- The seat for a motor on top of a quadcopter's arm tip. 2,000 a year.
- Datum: motor axis, x outward along the arm. The motor is up to 55 mm across and has four M4 threads on a 30 mm circle, at 45° to the arm. Its screws come up through the arm and clamp this part; thrust of 50 N goes into the arm through their heads below.
- Upright plates stand 25 mm apart, one each side, 2.5 mm thick. Their top edges are level with the arm's top from x = −25 to 23.
- Their slots are centred at x = −35 and 35.5, 6.2 and 7.2 mm long, and reach from 0.2 mm below the arm's top to 3.8 mm above it.
- A countersunk M3 bolt comes down at x = −36.5.
- Three 12 AWG leads turn down into the arm outside the motor. A foot blocks the way from x = 49.
- Low price, low mass.

Thrust bypasses this part, so in flight it's only squeezed between motor and arm, and the motor's base spreads that squeeze. Phenolic laminate is enough, routed from 3.5 mm sheet, which leaves 0.2 mm under the tabs and 0.3 mm above in the 4 mm slots. A thick sheet still goes in.

The strip is 24.8 mm wide, to sit between the upright plates, which go on from the sides, and 85.5 mm long. Under the motor it widens to a 32 mm pad that rests on the plates' top edges. Four tabs, 6 and 7 mm long, reach to the plates' outer faces, with cutter reliefs at their roots.

The motor gets a 13 mm centre hole and four 4.2 mm screw holes. The M3 bolt has a 6.8 mm countersink. At the outer end a notch 15 mm wide and 6 mm deep, rounded inside, starts at x = 37, well outside the motor, and lets the three leads turn down side by side.

The part in CadQuery (millimetres):

```python
"""Motor plate."""

import cadquery as cq

PLATE_T = 3.5  # sheet thickness
SIDE_T = 2.5  # thickness of the upright plates
M3_CLEAR = 3.2
M4_CLEAR = 4.2
M3_SINK = 6.8  # 90 degree countersink for an ISO 10642 head
TAB_PLAY = 0.1  # at each routed edge of a tab
TAB_LEAD = 0.4  # lead-in chamfer on a tab's corners
RELIEF_D = 2.2  # cutter relief where a square corner must seat
TUBE = 25
MOTOR_PCD, MOTOR_BORE = 30, 13
LEAD_NOTCH_L, LEAD_NOTCH_W, LEAD_NOTCH_CORNER = 6, 15, 3  # three 12 AWG leads turn down into the arm here
MOTOR_PAD_L, MOTOR_PAD_W, MOTOR_PAD_TAPER = 26, 32, 4
TIP_PLATE_START = -42.5
MOTOR_PLATE_END = 43
TIP_PLATE_CORNER = 1
TIP_PLATE_W = TUBE - 2 * TAB_PLAY
TIP_BOLT_X = -36.5
MOTOR_TABS = ((-35, 6), (35.5, 7))  # centre, length


def add_tab(outline, x, length, y, reach):
    """A tab that stands out from an edge along X, with half-round reliefs at its roots, so that the shoulders seat."""
    left, right, tip = x - length / 2, x + length / 2, y + reach
    return (
        outline.lineTo(left - RELIEF_D, y)
        .threePointArc((left - RELIEF_D / 2, y - RELIEF_D / 2), (left, y))
        .lineTo(left, tip - TAB_LEAD)
        .lineTo(left + TAB_LEAD, tip)
        .lineTo(right - TAB_LEAD, tip)
        .lineTo(right, tip - TAB_LEAD)
        .lineTo(right, y)
        .threePointArc((right + RELIEF_D / 2, y - RELIEF_D / 2), (right + RELIEF_D, y))
    )


edge, pad = TIP_PLATE_W / 2, MOTOR_PAD_L / 2
half = cq.Workplane("XY").moveTo(TIP_PLATE_START, 0).lineTo(TIP_PLATE_START, edge)
half = add_tab(half, *MOTOR_TABS[0], edge, SIDE_T + TAB_PLAY)
half = (
    half.lineTo(-pad - MOTOR_PAD_TAPER, edge)
    .lineTo(-pad, MOTOR_PAD_W / 2)
    .lineTo(pad, MOTOR_PAD_W / 2)
    .lineTo(pad + MOTOR_PAD_TAPER, edge)
)
half = add_tab(half, *MOTOR_TABS[1], edge, SIDE_T + TAB_PLAY)
half = half.lineTo(MOTOR_PLATE_END, edge).lineTo(MOTOR_PLATE_END, 0).close().extrude(PLATE_T)

lead_notch = (
    cq.Workplane("XY", origin=(MOTOR_PLATE_END, 0, 0))
    .rect(2 * LEAD_NOTCH_L, LEAD_NOTCH_W)
    .extrude(PLATE_T)
    .edges("|Z")
    .fillet(LEAD_NOTCH_CORNER)
)

plate = (
    half.mirror("XZ", union=True)
    .edges("|Z and (<X or >X)")
    .fillet(TIP_PLATE_CORNER)
    .edges("|Z")
    .edges(
        cq.selectors.BoxSelector(
            (-pad - MOTOR_PAD_TAPER - 1, -MOTOR_PAD_W, -1),
            (pad + MOTOR_PAD_TAPER + 1, MOTOR_PAD_W, PLATE_T + 1),
        )
    )
    .fillet(2)
    .cut(lead_notch)
)
plate = (
    plate.faces(">Z")
    .workplane(origin=(0, 0, 0))
    .hole(MOTOR_BORE)
    .faces(">Z")
    .workplane(origin=(0, 0, 0))
    .pushPoints([(TIP_BOLT_X, 0)])
    .cskHole(M3_CLEAR, M3_SINK, 90)
    .faces(">Z")
    .workplane(origin=(0, 0, 0))
    .polarArray(MOTOR_PCD / 2, 45, 360, 4)
    .hole(M4_CLEAR)
)

result = plate
```
